- This piece joins a thin steel cap, which carries the tubes of a wind chime, to the string above it.
- Datum: the cap's top face, on its axis.
- The cap's top is 0.5 mm thick with a 1.5 mm hole. Its inner face is flat over 3.5 mm, inside a neck of 6.5 mm bore.
- Above hangs a closed eye of 1.4 mm spring wire, 4.2 mm bore, that has to be linked on during assembly.
- Pull: 16 N straight up against the cap.
- The joint to the cap may not depend on solder alone.
- Damp porch air; copper look.
- Yearly need: 20,000.

To keep solder out of the main pull, the pin carries a head that bears on the inside of the cap. The head is 3 mm across, so it fits the 3.5 mm flat and overlaps the 1.5 mm hole by 0.75 mm all round. It is 1 mm thick.

The pin is 1.4 mm low-carbon wire. It is headed while straight, put up through the hole from inside, and only then is its eye turned, since a finished eye wouldn't pass. Soft wire also lets the eye be opened and closed again for its neighbour.

The shank rises 1.7 mm above the cap before the bends begin. The eye has a 2.8 mm bore and is centred over the shank, so the pull doesn't tip the cap. Its end stops about 0.8 mm short of the first bend (1.49 mm to the bend's centre line, less 0.7 mm of wire), which is still too narrow for the neighbour's 1.4 mm wire to slip out. At 16 N the eye's side bends at 125 MPa (16 × 2.1 / 0.269), well under the 355 MPa yield. The pin is copper-plated.

The model, in OpenSCAD:

```openscad
// Eye pin.

$fn = 96;

PLAY = 0.03;
WIRE = 1.4;
EYE_R = 2.1;
CAP_SHEET = 0.5;
PIN_SHANK = 1.7;
PIN_HEAD_D = 3;
PIN_HEAD_HIGH = 1;

eps = 0.01;
lap = 0.2; // degrees by which the two bends overlap

// A bend of the wire in the XZ plane, about the origin, from the angle start on.
module bend(start, sweep) {
    rotate([90, 0, 0])
        rotate([0, 0, start])
            rotate_extrude(angle = sweep)
                translate([EYE_R, 0])
                    circle(d = WIRE);
}

// The shank and the two bends of an eye that is centred on it, r x sqrt(3) beyond the shank's end.
module wire() {
    r = EYE_R;
    gap = acos((5 - pow(1 + (WIRE + 3 * PLAY) / r, 2)) / 4);
    eye_z = PIN_SHANK + r * sqrt(3);

    start = -60;
    sweep = 360 - gap;

    translate([0, 0, -CAP_SHEET - eps])
        cylinder(d = WIRE, h = CAP_SHEET + PIN_SHANK + 2 * eps);

    translate([r, 0, PIN_SHANK])
        bend(120 - lap, 60 + lap);

    translate([0, 0, eye_z])
        bend(start, sweep);
}

module head() {
    translate([0, 0, -CAP_SHEET - PIN_HEAD_HIGH])
        cylinder(d = PIN_HEAD_D, h = PIN_HEAD_HIGH);
}

module pin() {
    union() {
        wire();
        head();
    }
}

pin();
```
